Two ball bearings, 12 x 24 x 6, share a 12.01 mm shaft in a robot wrist. Their inner rings must stay exactly 6 mm apart; please design what goes between them.

The inner rings measure 15.6 mm across their faces, and the balls and outer rings beyond that must turn freely. A gear is pressed onto the shaft against this stack, and its fit can lock in up to about 9 kN of squeeze. The part turns with the shaft at up to 610 rpm and runs in gear oil, which should pass through the bearings. Each robot has two such shafts, so we need 3,000 a year.

Only the inner rings may be touched, so the spacer is a plain ring 15 mm across, inside their 15.6 mm faces. The 12.1 mm bore slides over the shaft without gripping it, and the two end faces alone set the 6 mm.

Chamfers of 0.2 mm leave end faces from 12.5 to 14.6 mm, an area of 45 mm². The full 9 kN puts 200 MPa on them, roughly half the yield of drawn free-cutting steel. That leaves no reason for an alloy steel or for hardening, and oil keeps rust away.

11SMnPb30 breaks its chips short, which suits thousands of small rings turned from bar. Turning is the only operation.

The model, in OpenSCAD:

```openscad
// Cross shaft spacer.

$fn = 96;

outer = 15;
bore = 12.1;
height = 6;
chamfer = 0.2;

module half_section() {
    polygon([
        [outer / 2 - chamfer, 0],
        [outer / 2, chamfer],
        [outer / 2, height - chamfer],
        [outer / 2 - chamfer, height],
        [bore / 2 + chamfer, height],
        [bore / 2, height - chamfer],
        [bore / 2, chamfer],
        [bore / 2 + chamfer, 0]
    ]);
}

rotate_extrude() half_section();
```
